If a pallet truck driven on foot pins its operator against a wall, a button on the end of the control head must meet the body first and trip a switch. Design that button.

Datum is the top of the head, on its axis. From it a hollow neck, 19.6 mm square, rises to +30. Its opening is the same all the way down: 14.4 mm from front to rear, and 14.8 mm wide in the middle, narrowing to about 14 mm at the front and rear. Lower down, at −11.5, a second guide has an opening 13.6 mm square. A coil spring, 12 mm outside and 10 inside, pushes up on the button at −13. A 3 mm cross pin through the button at −4.5 keeps it in and works the switch, whose plunger, 4 mm thick, comes up the axis to −6.5.

Travel is 4 mm, and the neck should take the push at its end. The face must be broad and soft-edged, and work when it is pushed off centre. 300 a year, in red.

A hollow cap with a long guide stem is a natural moulding, and ABS is tough and can be coloured red right through.

The cap is 58 mm square at its rim and 38 mm high, with an 11 mm radius round the top, so it meets a body without an edge. Its sides lean 5° and its wall is 2.5 mm. It drops over the neck, so the stem is guided close to where it is pushed. That keeps an off-centre push from jamming it.

The stem is 13 mm square at its foot and reaches down to −13, through both guides. It is hollow, to keep the walls even and let the plunger reach the pin, and its rim carries the spring. It widens upward by 0.5° a side for the mould, and still clears the neck when pressed.

Thin ribs inside the cap end at +34. After 4 mm they land on the neck, so neither pin nor switch takes the push. The 3 mm pin hole is drilled after moulding, which saves a slide in the mould.

The part in build123d (millimetres):

```python
"""Belly button. Heights count from the floor: the top of the head, the brief's datum, is at z = 1320."""

from build123d import *

MOULD_DRAFT = 1
HEAD_TOP = 1320
HEAD_WALL = 3
KNOB_WALL = 2.5
RIB_ROOT = 0.8  # radius at the foot of ribs and bosses; between walls it is half the wall
BELLY_TOP = 1362
BELLY_TRAVEL = 4
BELLY_FOOT_Z = 1307
BELLY_STEM, BELLY_PIN_Z, BELLY_GUIDE_TOP = 13, HEAD_TOP - HEAD_WALL - 1.5, 1350
X = Vector(1, 0, 0)
Y = Vector(0, 1, 0)
FROM_BASE = (Align.CENTER, Align.CENTER, Align.MIN)
CUT = Mode.SUBTRACT


def facing(point, way, across=None):
    """A place whose z points that way."""
    return Plane(tuple(point), x_dir=across or (Y if abs(Vector(way).X) > 0.9 else X), z_dir=way).location


def pegs(d, points, way, length, mode=Mode.ADD):
    with Locations(*[facing(p, way) for p in points]):
        Cylinder(d / 2, length, align=FROM_BASE, mode=mode)


def drill(d, points, way, depth):
    pegs(d, points, way, depth, CUT)


def through(d, plane, spots, reach=2000):
    """Holes right through, square to a plane."""
    drill(d, [plane.from_local_coords((u, v, -reach)) for u, v in spots], plane.z_dir, 2 * reach)


def pad(plane, middle, size, radius):
    with BuildSketch(plane) as sketch:
        with Locations(middle):
            RectangleRounded(*size, radius)
    return sketch.sketch


def level(z):
    return Plane.XY.offset(z)


def across(x):
    return Plane.YZ.offset(x)


def wedge(plane, middle, size, depth, radius=0.8, draft=MOULD_DRAFT):
    """A drafted block or pocket that narrows as it leaves a plane; with a negative draft it widens."""
    with BuildPart() as piece:
        extrude(pad(plane, middle, size, radius), depth, taper=draft)
    return piece.part


def belly_cap(wall=0):
    with BuildPart() as cap:
        extrude(pad(level(HEAD_TOP + BELLY_TRAVEL), (0, 0), (58 - 2 * wall,) * 2, 16 - wall), BELLY_TOP - HEAD_TOP - BELLY_TRAVEL - wall, taper=5)
        fillet(cap.edges().group_by(Axis.Z)[-1], 11 - wall)
    return cap.part


def belly_shell():
    """A hollow stem slides in the head, and a cross pin keeps it in; the ribs land on the head's neck."""
    with BuildPart() as room:
        add(belly_cap(KNOB_WALL))
        add(wedge(level(BELLY_GUIDE_TOP + BELLY_TRAVEL), (0, 0), (70, 1.2), 20, 0.3, -0.5), mode=CUT)
        fillet([e for e in room.edges(Select.NEW) if e.length > 3], RIB_ROOT)
    with BuildPart() as button:
        add(belly_cap())
        add(room.part, mode=CUT)
        add(wedge(level(BELLY_FOOT_Z), (0, 0), (BELLY_STEM,) * 2, BELLY_TOP - BELLY_FOOT_Z - 1, 2, -0.5))
        fillet([e for e in button.edges(Select.NEW) if e.length > 1.3], RIB_ROOT)
        add(wedge(level(BELLY_FOOT_Z), (0, 0), (BELLY_STEM - 4,) * 2, BELLY_TOP - BELLY_FOOT_Z - KNOB_WALL, 2, 0.5), mode=CUT)
        fillet(button.edges(Select.LAST).group_by(Axis.Z)[-1], KNOB_WALL / 2)
    return button.part


with BuildPart() as button:
    add(belly_shell())
    through(3, across(0), [(0, BELLY_PIN_Z)])

result = button.part
```
